- Joins a robot's wrist to its forearm and holds the fixed side of the roll gear. 1,500 a year.
- Datum: the forearm's flange face; distances run forward from it.
- Forearm: flange 156 across, pilot bore 84 with 4 mm free depth, eight M6 clearance holes on a 137 circle from 22.5°. Two 8 mm guide dowels at 45° and 135° on that circle stand out 38.
- Roll gear: rear face at 51, spigot 84, eight M6 threads on a 62 circle from 0°, and a 6 mm pin hole at radius 31, 22.5°. The gear must not take pressing force. Screw heads on its turning side, at radius 45 to 53, reach back to 59.
- A 38 mm shaft turns through the middle.
- Shroud: rear face at 54, 151 across, register 126; four M5 threads on a 137 circle from 0°.
- Peak roll torque 178 Nm; static bending about 130 Nm. Water jets outside.

Everything here is concentric, so I turn the ring from 6061-T6 tube and drill it. A web 12 thick, with a bore of 48 round the shaft, takes the gear's eight M6 screws. At 178 Nm they share 178/0.031 = 5.7 kN, or 0.72 kN each, which friction of 0.15 carries at 4.8 kN of clamp per screw.

The rear spigot is 3.5 long in a recess of 4, so the ring seats on the flange face alone. One guide hole is 8.05 and clocks the ring; the other is 8.5 and takes up any error of pitch. The gear's pin is pressed into the ring's web, with the rear bore of 76 giving room for an anvil, so only its head slides into the gear.

The shroud's screws sit in counterbores 30 deep, which lets M5 × 35 reach through 54 mm. The outside tapers from 156 to 154, between the flange and the shroud.

I seal both joints, at the flange and at the shroud, with a film of surface sealant all over their faces, laid on before the screws are tightened. The ring has no other seal against the jets at either end, and water would creep in between bare faces. Whoever parts a joint must clean its faces and lay a new film.

The model, in build123d:

```python
"""Wrist ring. z runs to the rear from the point where the wrist's axes meet; the forearm's flange face is at z = 268."""

import math
from dataclasses import dataclass
from build123d import *

def polar(radius, angle):
    return radius * math.cos(math.radians(angle)), radius * math.sin(math.radians(angle))


def circle_of(count, pitch_circle, first=0.0):
    return [polar(pitch_circle / 2, first + k * 360 / count) for k in range(count)]


def up(z):
    return Pos(0, 0, z)


def steps(start, *runs):
    """The (radius, z) line of a stepped round from z = start; each run is (diameter, z where it ends)."""
    starts = [start, *(z for _, z in runs)]
    return [point for z0, (d, z1) in zip(starts, runs) for point in ((d / 2, z0), (d / 2, z1))]


COARSE = {3: 0.5, 4: 0.7, 5: 0.8, 6: 1, 8: 1.25, 10: 1.5, 12: 1.75, 16: 2}
CLEARANCE = {3: 3.4, 4: 4.5, 5: 5.5, 6: 6.6, 8: 9, 10: 11, 12: 13.5}
CAP_HEAD = {3: (5.5, 2.5), 4: (7, 3), 5: (8.5, 4), 6: (10, 5), 8: (13, 6), 10: (16, 8), 12: (18, 10)}  # ISO 4762: head, key
DRILL_POINT = math.tan(math.radians(20))  # rise of a 140 degree point


@dataclass(frozen=True)
class Holes:
    """Like holes in the face that at stands on, going in along its -z; pitch makes them tapped."""
    at: Location
    spots: list
    d: float
    depth: float
    pitch: float = 0
    through: bool = False
    sink: tuple = ()  # counterbore: diameter, depth
    lift: float = 0.1  # how far a sloping face may stand above the mouth
    cone: float = 0  # fall of a drilled counterbore's floor

    @property
    def places(self):
        return [self.at * Pos(*spot) for spot in self.spots]

    @property
    def drill(self):
        return round(self.d - self.pitch + 0.001, 1)

    @property
    def drilled_depth(self):
        return self.depth + 3 * self.pitch * (not self.through)

    @property
    def outline(self):
        wide, deep = self.sink or (self.d, 0)
        line = [(wide / 2, self.lift), (wide / 2, -deep), (self.d / 2, -deep - self.cone * (wide - self.d) / 2), (self.d / 2, -self.depth)]
        if self.through:
            return [(0, self.lift), *line, (0, -self.depth)]
        core = self.drill / 2
        return [(0, self.lift), *line, (core, -self.depth), (core, -self.drilled_depth), (0, -self.drilled_depth - core * DRILL_POINT)]

    @property
    def seats(self):
        """Where the heads of the screws bear."""
        return [place * up(-self.sink[1] if self.sink else 0) for place in self.places]


def tapped(at, spots, size, depth, pitch=None, **more):
    return Holes(at, spots, size, depth, pitch or COARSE[size], **more)


def cleared(at, spots, size, depth, sunk=0, **more):
    return Holes(at, spots, CLEARANCE[size], depth, through=True, sink=(CAP_HEAD[size][0] + 1, sunk) if sunk else (), **more)


@dataclass(frozen=True)
class Round:
    """A turned shape: outside and inside lines of (radius, z), both rising in z. Square outer corners are chamfered by edge."""
    outside: list
    inside: list = ()
    edge: float = 0.5
    grooves: tuple = ()  # outside: (diameter, from, to)
    bore_grooves: tuple = ()

    @property
    def outline(self):
        low, high = self.outside[0][1], self.outside[-1][1]
        inside = list(self.inside) or [(0, low), (0, high)]
        inside = [(0, low)] * (inside[0][1] > low) + inside
        loop, line = [*self.outside, *inside[::-1]], []
        for a, b, c in zip(loop[-1:] + loop, loop, loop[1:] + loop[:1]):
            before, after = math.dist(a, b), math.dist(b, c)
            turn = ((b[0] - a[0]) * (c[1] - b[1]) - (b[1] - a[1]) * (c[0] - b[0])) / before / after
            if turn > 0.95 and b[0] > 0 and min(before, after) > 2.1 * self.edge > 0:
                line += [tuple(v + (w - v) * self.edge / run for v, w in zip(b, far)) for far, run in ((a, before), (c, after))]
            else:
                line.append(b)
        return line


PLAY = 0.04  # comes off a shaft that slides in
WRIST_PILOT = 84
WRIST_SPOTS = circle_of(8, 137, 22.5)
GUIDE_SPOTS = circle_of(4, 137, 45)[:2]
RING_END = 271.5  # its spigot stops short of the floor of the forearm's recess, so that the ring seats on the flange alone
# Surface sealant goes on the faces at z = 214 and 268, which meet the shroud and the forearm
WRIST_RING = Round([*steps(211, (126 - PLAY, 214)), (77, 214), (78, 268), *steps(268, (WRIST_PILOT - PLAY, RING_END))],
                   steps(211, (84, 217), (48, 229), (76, RING_END)))
RING_TAPS = tapped(up(268), WRIST_SPOTS, 6, 15)
RING_GUIDES = [Holes(up(268), [spot], d, 54, through=True) for spot, d in zip(GUIDE_SPOTS, (8.05, 8.5))]
ROLL_HUB_HOLES = cleared(up(229), circle_of(8, 62), 6, 12)
ROLL_HUB_PIN = Holes(up(229), [polar(31, 22.5)], 6, 12, through=True)
SHROUD_HOLES = cleared(up(268), circle_of(4, 137), 5, 54, sunk=30)


def flat(points, at=Location()):
    """A face through points, looking along at's z; a third number rounds that corner."""
    points = [p for p, q in zip(points, points[1:] + points[:1]) if math.dist(p[:2], q[:2]) > 1e-6]
    if sum(p[0] * q[1] - p[1] * q[0] for p, q in zip(points, points[1:] + points[:1])) < 0:
        points = points[::-1]
    face = Face(Wire.make_polygon([p[:2] for p in points]))
    for x, y, radius in (p for p in points if len(p) == 3):
        face = face.fillet_2d(radius, [face.vertices().sort_by_distance((x, y, 0))[0]])
    return at * face


def spun(line, at=Location()):
    """The (radius, z) sketch and the axis of a revolve."""
    return flat(list(line), at * Location(Plane.XZ)), Axis.Z.located(at)


def bore(d, top, floor, at):
    return spun([(0, floor), *steps(floor, (d, top)), (0, top)], at)


def drill(*sets):
    for holes in sets:
        with Locations(*holes.places):
            add(Solid.revolve(spun(holes.outline)[0], 360, Axis.Z), mode=Mode.SUBTRACT)


def turn(shape, at=Location()):
    revolve(*spun(shape.outline, at))
    for d, z0, z1 in shape.grooves:
        revolve(*spun([*steps(z0, (d, z1)), (d, z1), (d, z0)], at), mode=Mode.SUBTRACT)
    for d, z0, z1 in shape.bore_grooves:
        revolve(*bore(d, z1, z0, at), mode=Mode.SUBTRACT)


def turned_piece(shape, *holes):
    with BuildPart() as part:
        turn(shape)
        drill(*holes)
    return part.part


result = turned_piece(WRIST_RING, RING_TAPS, *RING_GUIDES, ROLL_HUB_HOLES, ROLL_HUB_PIN, SHROUD_HOLES)
```
